The touch-screen head of a delivery robot is a shallow housing closed by this back, which also carries the whole head on the mast.

Positions are across and up from the screen's middle; depths from the back's inside face:
- Housing: opening 190 x 154 mm, centred 5 mm up. Its M3 threads sit at 84 mm either side, 71 mm up and 61 mm down, 29 mm deep inside.
- Mast seat: a steel plate behind, 147 mm wide, from 66 mm down to 9 mm up. M4 threads at 62 mm either side, level with the middle and 54 mm down. Cables pass an opening of 98 x 42 mm centred 38 mm down.
- Inside: a computer board on M3 screws at 72 x 48 mm, centred 18 mm across and 42 mm up; a 28 mm loudspeaker at (-52, 50); two Wi-Fi aerials.
- A shove presses the head back with 220 N, 70 mm up.
- 200 a year.

Wi-Fi has to get out, which rules out a metal back. ABS, injection moulded with 1 degree of draft and half a degree on the ribs, also forms the bosses, the speaker's ring and its grille in one shot.

The shove decides the structure. It enters at the upper housing screws, 62 mm above the seat's top edge: 13.6 N m. A plain 3 mm plate, 189 mm wide, would see 48 MPa, more than ABS holds. So a rib 25 mm high and 2.2 mm thick runs up each side from well to well, right over the edge of the steel seat. The stress falls to about 16 MPa.

The housing's threads lie deep inside. Wells 29 mm high reach them and are open from behind, so short M3 screws disappear into the back. Four core pins form the wells.

Board bosses 7 mm high take melted-in inserts. The cable opening is 96 x 40 mm, a little smaller than the seat's, so cables touch plastic before steel. The edge keeps 0.6 mm of play in the housing.

The model, in FreeCAD:

```python
"""Head back."""

import FreeCAD as App
import Part
from FreeCAD import Vector
from math import radians, sqrt, tan


def corners(across, along, x=0, y=0):
    """Four places in a rectangle about x, y."""
    return [(x + i * across / 2, y + j * along / 2) for j in (-1, 1) for i in (1, -1)]


HEAD = (196, 160, 45)
HEAD_V = 5
HEAD_R = 16
GLASS = (188, 108, 2)
HEAD_WALL = 3
HEAD_PLAY = 0.6
PANEL_LCD = (165, 100, 5)
DRAFT = 1
BACK_N, LCD_N = HEAD_WALL - HEAD[2], -GLASS[2] - PANEL_LCD[2]
LCD_BOSS = 6
BOSS_N = LCD_N - LCD_BOSS
INSERT_HOLE, INSERT_BOSS, WELL_D, WELL_T, RIB_X, RIB_T, RIB_H = (4, 7), 8, 7, 2, 72, 2.2, 25
HEAD_FIX = corners(168, 132, 0, HEAD_V)
SEAT_FIX = corners(124, 54, 0, -27)
NECK = (96, 40)
NECK_V = -38
INTERFACE_AT = (18, 42)
INTERFACE_BOSS = 7
SPEAKER_AT = (-52, 50)
SPEAKER_D = 28
INTERFACE_FIX = corners(72, 48, *INTERFACE_AT)


def outline(points, radii, z):
    """A closed wire at height z with square corners, each rounded to its radius (0 keeps it sharp)."""
    points = [Vector(x, y, z) for x, y in points]
    edges, ends = [], []
    for i, (p, r) in enumerate(zip(points, radii)):
        before = (points[i - 1] - p).normalize() * r
        after = (points[(i + 1) % len(points)] - p).normalize() * r
        ends.append((p + before, p + after))
    for i, (p, r) in enumerate(zip(points, radii)):
        start, end = ends[i]
        if r:
            middle = p + (start - p + end - p) * (1 - 1 / sqrt(2))
            edges.append(Part.Arc(start, middle, end).toShape())
        edges.append(Part.LineSegment(end, ends[(i + 1) % len(ends)][0]).toShape())
    return Part.Wire(edges)


def rounded(w, h, r, at, z):
    x, y = at
    points = [(x - w / 2, y - h / 2), (x + w / 2, y - h / 2), (x + w / 2, y + h / 2), (x - w / 2, y + h / 2)]
    return outline(points, [r] * 4, z)


def flare(high, draft=DRAFT):
    return high * tan(radians(draft))


def tapered(w, h, r, at, z, high):
    """A rounded block from z to z + high that narrows by the draft."""
    d = flare(abs(high))
    return Part.makeLoft([rounded(w, h, r, at, z), rounded(w - 2 * d, h - 2 * d, r - d, at, z + high)], True, True)


def folded(reach, web, half, t, d, z):
    """The section of a rib with two bent ends, drawn in by d all round."""
    near, far, end = web - d, web - t + d, reach - d
    inner, outer = HEAD_V + half + d, HEAD_V + half + t - d
    low_inner, low_outer = 2 * HEAD_V - inner, 2 * HEAD_V - outer
    points = [
        (end, low_inner), (near, low_inner), (near, inner), (end, inner),
        (end, outer), (far, outer), (far, low_outer), (end, low_outer),
    ]
    return outline(points, [0, t + d, t + d, 0, 0, 2 * t - d, 2 * t - d, 0], z)


def well_core(x, y):
    deep = BOSS_N + HEAD[2] - WELL_T
    return Part.makeCone(WELL_D / 2 + flare(deep), WELL_D / 2, deep, Vector(x, y, -HEAD_WALL))


def hole(x, y, r):
    return Part.makeCylinder(r, HEAD[2], Vector(x, y, -HEAD_WALL - 1))


inset, high = HEAD_WALL + HEAD_PLAY, BOSS_N - BACK_N
p = tapered(HEAD[0] - 2 * inset, HEAD[1] - 2 * inset, HEAD_R - inset, (0, HEAD_V), -HEAD_WALL, HEAD_WALL)
p = p.cut(tapered(*NECK, 8, (0, NECK_V), 0, -HEAD_WALL))

# screw wells
added = [
    Part.makeCone(WELL_D / 2 + WELL_T + flare(high), WELL_D / 2 + WELL_T, high, Vector(x, y, 0))
    for x, y in HEAD_FIX
]
added += [
    Part.makeCone(INSERT_BOSS / 2 + flare(INTERFACE_BOSS), INSERT_BOSS / 2, INTERFACE_BOSS, Vector(x, y, 0))
    for x, y in INTERFACE_FIX
]

# ribs take a push on the head from the wells to the seat
web, half, reach = RIB_X + RIB_T / 2, HEAD_FIX[-1][1] - HEAD_V - RIB_T / 2, HEAD_FIX[0][0] - WELL_D / 2
rib = Part.makeLoft([
    folded(reach, web, half, RIB_T, 0, 0),
    folded(reach, web, half, RIB_T, flare(RIB_H, DRAFT / 2), RIB_H),
], True, True)
added += [rib, rib.rotated(Vector(0, HEAD_V, 0), Vector(0, 0, 1), 180)]
p = p.multiFuse(added).removeSplitter()

holes = [hole(x, y, 5 / 2) for x, y in SEAT_FIX]
holes += [
    Part.makeCylinder(INSERT_HOLE[0] / 2, INSERT_HOLE[1], Vector(x, y, INTERFACE_BOSS - INSERT_HOLE[1]))
    for x, y in INTERFACE_FIX
]
p = p.cut(Part.makeCompound(holes)).removeSplitter()

# roots of the ribs, wells and interface bosses
floor = max((f for f in p.Faces if abs(f.CenterOfMass.z) < 0.01), key=lambda f: f.Area)
outer_wire = floor.OuterWire
roots = [
    e for w in floor.Wires
    if not w.isSame(outer_wire) and w.BoundBox.YLength > half
    for e in w.Edges
]
roots += [
    e for e in floor.Edges
    if len(e.Vertexes) == 1 and isinstance(e.Curve, Part.Circle) and e.Curve.Radius > INSERT_BOSS / 2
]
p = p.makeFillet(0.8, roots)

p = p.cut(Part.makeCompound([well_core(x, y) for x, y in HEAD_FIX]))
p = p.cut(Part.makeCompound([hole(x, y, 3.8 / 2) for x, y in HEAD_FIX]))

speaker = Vector(*SPEAKER_AT, 0)
ring = Part.makeCylinder(SPEAKER_D / 2 + 1.8, 2.5, speaker)
ring = ring.cut(Part.makeCylinder(SPEAKER_D / 2 + 0.2, 2.5, speaker))
p = p.fuse(ring).removeSplitter()
grid = [
    hole(speaker.x + 5 * (i - 1.5), speaker.y + 5 * (j - 1.5), 2.5 / 2)
    for i in range(4) for j in range(4)
]
p = p.cut(Part.makeCompound(grid))

result = p
Part.show(result)
```
